A crossed-roller bearing carries a robot's forearm at the front of a cast housing, and something must clamp its outer ring and close the gap round the turning shaft. Measured forward from the housing's Ø136 front face, the Ø120 bearing stands 3 mm proud, with eight holes for M5 screws on a Ø105 circle that lead to threads in the housing; a Ø93 shaft flange turns from 4 to 18 mm, and at 18 a rough cast flange of Ø94 turns with it, whose rim has a dimple that stands midway between two of the screws at the axis's zero. The bearing passes up to 412 N m of tilting moment, packing dust lies about, the outside is in view, and the builder needs 800 a year.

The ring has to press on the bearing and on nothing else. Its rear face therefore stops 0.3 short of the housing, while a Ø120 recess slips over the proud edge of the bearing. The recess is drawn at the bearing's own size, so it must be turned to H7, 0 to 0.035 over, and kept free of paint. It is turned from 6061 at the housing's Ø136 and painted.

Eight M5 screws pass through ring and bearing into the housing. The worst one sees 4 × 412 / (8 × 0.105) = 2.0 kN, well within an M5's preload.

The bore is Ø94, which leaves 0.5 round the shaft's flange: narrow enough to hinder dust, wide enough never to touch. The front face stands 0.5 behind the cast flange, so a rim that is out of true can't rub. The Ø9 counterbores put the screw heads flush with that face. They leave 1.0 mm of wall to the bore, and 0.6 at the face, where the bore is chamfered: the thinnest place in the ring. A dimple in the face marks the axis's zero.

CAD program (build123d, mm):

```python
"""Roll ring. z runs forward along the shaft, and the housing's front face lies at z = 204."""

import math
from collections import namedtuple
from build123d import *

SIDES = {"+Z": Plane.XY, "-Z": Plane((0, 0, 0), (1, 0, 0), (0, 0, -1)), "+X": Plane.YZ, "-X": Plane((0, 0, 0), (0, 1, 0), (-1, 0, 0)),
         "-Y": Plane.XZ, "+Y": Plane((0, 0, 0), (1, 0, 0), (0, 1, 0))}
LEAD_IN = 0.5
DRILL_POINT, JIG_DRILL_POINT = 0.18, 0.3  # of the diameter, at 140 and 118 degrees
PITCHES = {3: 0.5, 4: 0.7, 5: 0.8, 6: 1, 8: 1.25, 10: 1.5, 12: 1.75}
CLEAR = {3: 3.4, 4: 4.5, 5: 5.5, 6: 6.6, 8: 9, 10: 11}
MARK_D = 3
MARK_DEPTH = 0.6
Bearing = namedtuple("Bearing", "bore d width track roller", defaults=(0, 0))  # track: where its rings part
ROLL_BEARING = Bearing(55, 120, 15, 85, 6)
ROLL_OUTER_CIRCLE = 105
CASE_FRONT = 204
RING_FRONT = 222
RING_R = 68
ROLL_FLANGE_D, ROLL_GAP = 93, 0.5  # the roll shaft's flange; the running gap round it, and behind the forearm's cast flange
NECK_FLANGE_R = 47


def area(points):
    return sum(p[0] * q[1] - p[1] * q[0] for p, q in zip(points, [*points[1:], points[0]])) / 2


def corners(points):
    """Each corner (x, y, radius) of a closed outline as the start, middle and end of its arc."""
    out = []
    for before, here, after in zip([points[-1], *points], points, [*points[1:], points[0]]):
        p, r = Vector(*here[:2]), here[2] if len(here) > 2 else 0
        a, b = (Vector(*before[:2]) - p).normalized(), (Vector(*after[:2]) - p).normalized()
        half = math.acos(max(-1, min(1, a.dot(b)))) / 2
        out.append((p + a * (r / math.tan(half)), p + (a + b).normalized() * (r / math.sin(half) - r), p + b * (r / math.tan(half))) if r else (p, p, p))
    return out


def outline(points, plane=Plane.XY):
    """A sketch from its corners."""
    arcs, edges = corners(points if area(points) > 0 else points[::-1]), []
    for (start, middle, end), (following, _, _) in zip(arcs, [*arcs[1:], arcs[0]]):
        if (end - start).length > 1e-6:
            edges.append(Edge.make_three_point_arc(start, middle, end))
        if (following - end).length > 1e-6:
            edges.append(Edge.make_line(end, following))
    return plane * Face(Wire(edges))


def profile(points, at=Location()):
    """A half section (radius, height, corner radius), to revolve about the z of at."""
    return at * outline(points, Plane.XZ)


def rectangle(x0, y0, x1, y1, r=0):
    return [(x0, y0, r), (x1, y0, r), (x1, y1, r), (x0, y1, r)]


def polar(d, angles, at=(0, 0)):
    return [(at[0] + d / 2 * math.cos(math.radians(a)), at[1] + d / 2 * math.sin(math.radians(a))) for a in angles]


def circle(d, count, at=(0, 0), staggered=False):
    return polar(d, [360 / count * (k + staggered / 2) for k in range(count)], at)


def spot(side, at, level):
    """The point at that level along the side's axis; at gives the other two coordinates, in their order."""
    k = "XYZ".index(side[1])
    return Vector(*at[:k], level, *at[k:])


def seat(side, at=(0, 0), level=0):
    """A place whose z looks out toward that side."""
    return Pos(spot(side, at, level)) * Location(SIDES[side])


def stepped(outside, inside, edge=LEAD_IN):
    """The half section of a turned piece. outside, inside: levels and diameters in turn, from the low end up. Its edges are chamfered."""
    def run(sizes):
        return [(d / 2, z) for k, d in enumerate(sizes[1::2]) for z in (sizes[2 * k], sizes[2 * k + 2])]
    points, out = run(outside) + run(inside)[::-1], []
    for before, here, after in zip([points[-1], *points], points, [*points[1:], points[0]]):
        p, a, b = Vector(*here), Vector(*before) - Vector(*here), Vector(*after) - Vector(*here)
        if here[0] > 3 and a.cross(b).Z < 0 and min(a.length, b.length) >= 2.5 * edge:
            out += [tuple(p + way.normalized() * edge)[:2] for way in (a, b)]
        elif (p - Vector(*before)).length > 1e-6:
            out.append(here)
    return out


Flat = namedtuple("Flat", "name side box top floor")
Bore = namedtuple("Bore", "name side at d top floor cored fit island", defaults=(0, False, 0))  # cored: what is open already
Pocket = namedtuple("Pocket", "name side points top floor")
Holes = namedtuple("Holes", "name side at d top floor kind through pitch", defaults=("drill", False, 0))  # kind: drill, tap, ream or sink
Passage = namedtuple("Passage", "name start end d")  # a hole between two points, drilled in a jig
Tapping = namedtuple("Tapping", "name place d depth through pitch", defaults=(False, 0))  # a thread down the z of place, drilled in a jig


def under(place, depth):
    return (place * Pos(0, 0, -depth)).position


def mark(place):
    """A dimple. Each axis has two, which face each other at its zero."""
    return Passage("Zero mark", under(place, -0.5), under(place, MARK_DEPTH), MARK_D)


def pitch_of(holes):
    return holes.pitch or PITCHES[holes.d]


def machine(features):
    """Takes the features out of the part that is being built."""
    for kind in (Flat, Pocket, Bore, Holes, Tapping, Passage):
        tools = []
        for f in (f for f in features if isinstance(f, kind)):
            if kind is Passage:
                place, depth = Location(Plane(f.start, z_dir=f.end - f.start)), (f.end - f.start).length
                tools.append(place * Solid.revolve(profile([(0, 0), (f.d / 2, 0), (f.d / 2, depth), (0, depth + JIG_DRILL_POINT * f.d)]), 360, Axis.Z))
                continue
            depth = f.depth if kind is Tapping else abs(f.top - f.floor)
            if kind in (Flat, Pocket):
                points = rectangle(*f.box) if kind is Flat else f.points
                face = outline([(u, v * (-1 if f.side in ("-X", "+Y", "-Z") else 1), r) for u, v, r in points], Plane(seat(f.side, level=f.floor)))
                tools.append(Solid.extrude(face, SIDES[f.side].z_dir * depth))
                continue
            r = f.d / 2
            if kind is Bore:
                mouth = [(r, depth - LEAD_IN), (r + LEAD_IN, depth)] if f.fit else [(r, depth)]
                section, places = [(f.island / 2, 0), (r, 0), *mouth, (f.island / 2, depth)], [seat(f.side, f.at, f.floor)]
            else:
                jig = kind is Tapping
                pilot = (jig or f.kind == "tap") and not f.through
                core, run_out, top = *((r - pitch_of(f) / 2, 2 * pitch_of(f)) if pilot else (0, 0)), depth + jig
                section = [*([(0, -run_out - (JIG_DRILL_POINT if jig else DRILL_POINT) * 2 * core), (core, -run_out), (core, 0)] if pilot else [(0, 0)]), (r, 0), (r, top), (0, top)]
                places = [f.place * Pos(0, 0, -depth)] if jig else [seat(f.side, at, f.floor) for at in f.at]
            tool = Solid.revolve(profile(section), 360, Axis.Z)
            tools += [place * tool for place in places]
        if tools:
            add(tools, mode=Mode.SUBTRACT)


ROLL_BEARING_X = RING_FRONT - 2 * ROLL_BEARING.width
ROLL_MARK_ANGLE = 112.5
Turned = namedtuple("Turned", "outside inside cuts edge", defaults=((), LEAD_IN))


def turn(piece):
    """Adds a turned piece, with its holes and keyways, to the part that is being built."""
    revolve(profile(stepped(piece.outside, piece.inside, piece.edge)), Axis.Z)
    machine(piece.cuts)


ROLL_BEARING_END, ROLL_SCREW_SEAT, ROLL_RING_FACE = ROLL_BEARING_X + ROLL_BEARING.width, RING_FRONT - 5.5, RING_FRONT - ROLL_GAP
ROLL_RING = Turned(
    [CASE_FRONT + 0.3, 2 * RING_R, ROLL_RING_FACE], [CASE_FRONT + 0.3, ROLL_BEARING.d, ROLL_BEARING_END, ROLL_FLANGE_D + 2 * ROLL_GAP, ROLL_RING_FACE],
    [Holes("Counterbores", "+Z", circle(ROLL_OUTER_CIRCLE, 8), 9, ROLL_RING_FACE, ROLL_SCREW_SEAT, "sink"),
     Holes("Screw holes", "+Z", circle(ROLL_OUTER_CIRCLE, 8), CLEAR[5], ROLL_SCREW_SEAT, ROLL_BEARING_END, through=True),
     mark(Rot(0, 0, ROLL_MARK_ANGLE) * Pos(NECK_FLANGE_R + 4, 0, ROLL_RING_FACE))], 0.4)

with BuildPart() as ring:
    turn(ROLL_RING)

result = ring.part
```
